- Holds a drone's payload, 1.9 kg, under its belly. 200 a year.
- Origin at the body's centre, x across, y to the rear.
- Above it: four metal saddles with M3 screws at (±45, ±68.5) and (±45, ±87.5). Their flat undersides lie 10 mm below the belly.
- Below it: payloads with four M3 screws on a 90 mm square. They are changed often, with access from below only.
- A pressure vent in the belly at (-50, -29), 16 mm across, needs shelter from spray but free air.
- A payload connector with a 16 mm flange sits in the belly at (24, 104) and must stay reachable.
- Load: 19 N in flight, 84 N in the hardest landing.
- Rain and dust.

Payload and saddle screws share the lines x = ±45, only 23.5 mm apart, so a thin flat plate will do. In the hardest landing each payload screw pulls 21 N. Two side by side bend the plate by 2 x 21 x 23.5 = 990 N mm. On 120 mm of net width and 1.5 mm of thickness, or 45 mm³, that is 22 MPa on average, modest for phenolic laminate even if it doubles beside the screws. The plate is routed from sheet and doesn't rust.

Payload screws need fixed threads, because nobody can reach a loose nut above the plate. Four 4.1 mm holes take knurled press-in nuts from above, so the load pulls their heads onto the sheet. Eight 3.4 mm holes take the saddle screws.

The plate measures 128 x 188 mm. It covers the vent, with the 10 mm gap above left open for air, and ends 2 mm short of the connector's flange. Corners of 10 mm radius don't catch.

CAD program (CadQuery, mm):

```python
"""Belly plate. x and y count from the body's centre, z from the plate's underside."""

import cadquery as cq

SIDES = (1, -1)
M3_CLEAR = 3.4
BROACH_HOLE = 4.1
THIN_SHEET = 1.5
LEG_Y = 78
SADDLE_X = 45
SADDLE_SCREW_Y = 9.5
SADDLE_SCREWS = [(i * SADDLE_X, j * LEG_Y + k * SADDLE_SCREW_Y) for i in SIDES for j in SIDES for k in SIDES]
BELLY_PLATE, BELLY_PLATE_CORNER, PAYLOAD_BOLTS = (128, 188), 10, 90


def corners(size):
    return [(i * size / 2, j * size / 2) for i in SIDES for j in SIDES]


plate = (
    cq.Workplane("XY")
    .rect(*BELLY_PLATE)
    .extrude(THIN_SHEET)
    .edges("|Z")
    .fillet(BELLY_PLATE_CORNER)
)
screw_holes = cq.Workplane("XY").pushPoints(SADDLE_SCREWS).circle(M3_CLEAR / 2).extrude(THIN_SHEET)
bolt_holes = cq.Workplane("XY").pushPoints(corners(PAYLOAD_BOLTS)).circle(BROACH_HOLE / 2).extrude(THIN_SHEET)

result = plate.cut(screw_holes).cut(bolt_holes)
```
